- One of four posts that carry an instrument deck 48 mm above a drone's top plate.
- Centre of the post: 99 mm from the drone's centre.
- Both ends meet a pair of M2.5 screws, 8 mm apart, square to the radius. They reach 4 mm in from the plate and 4.5 mm in from the deck.
- A cover's rim comes out to 92.5 mm from the centre; the deck ends at 106 mm.
- Deck and receiver together weigh under 0.3 kg.
- Needed: 800 a year. Weight matters, and the screws must hold under vibration.

The load is under 3 N for all four posts, so the screws set the section. Two M2.5 threads 8 mm apart fit in 13 x 5 mm, with 1.25 mm of metal beside each thread. At 5 mm thick the post stays 4 mm clear of the cover's rim.

It is milled from aluminium 6061-T6 and anodised. A slot 8 mm wide and 31 mm long goes right through the middle to save weight, and leaves two legs of 2.5 mm. Its corners have a 3.2 mm radius, for a 6 mm cutter.

The solid ends are 8.5 mm high. Threads of 5.5 mm with their drill run-out reach 6.9 mm, so they do not break into the slot. The screws go in with medium thread lock, so that vibration does not turn them loose.

CAD program (build123d, mm):

```python
"""Deck post. The origin is the middle of its foot, on the top plate; Y runs along the drone's radius, Z up."""

from build123d import *

PITCH = {2.5: 0.45, 3: 0.5, 5: 0.8, 6: 0.75}  # M6 has the fine pitch
TAP_DEPTH = {2.5: 5.5, 3: 7}
RUN_OUT = 3  # pitches drilled past a blind thread
CORNER_M = 3.2
DECK_POST_L = 48
POST_W, POST_T, POST_SLOT, POST_END, POST_BAR, POST_SCREWS = 13, 5, 8, 8.5, 4, 8
DOWN = (Align.CENTER, Align.CENTER, Align.MAX)
UP = (Align.CENTER, Align.CENTER, Align.MIN)
SIDE = Plane.XZ  # sketches of side profiles: X right, Z up
FLIP = Rot(180, 0, 0)
POST_HOLES = [(-POST_SCREWS / 2, 0), (POST_SCREWS / 2, 0)]


def sink(d, depth):
    """A round hole from each active place downward."""
    Cylinder(d / 2, depth, align=DOWN, mode=Mode.SUBTRACT)


def tapped(m, depth=None):
    """A blind thread, and its tap drill below it."""
    depth = depth or TAP_DEPTH[m]
    sink(m, depth)
    sink(m - PITCH[m], depth + RUN_OUT * PITCH[m])


length = DECK_POST_L
slots = 1
thickness = POST_T

slot = (length - 2 * POST_END - (slots - 1) * POST_BAR) / slots
with BuildPart() as post:
    Box(POST_W, thickness, length, align=UP)
    with BuildSketch(SIDE):
        with Locations((0, length / 2)):
            with GridLocations(0, slot + POST_BAR, 1, slots):
                RectangleRounded(POST_SLOT, slot, CORNER_M)
    extrude(amount=thickness, both=True, mode=Mode.SUBTRACT)
    with Locations(Pos(0, 0, length), FLIP):
        with Locations(*POST_HOLES):
            tapped(2.5)

result = post.part
```
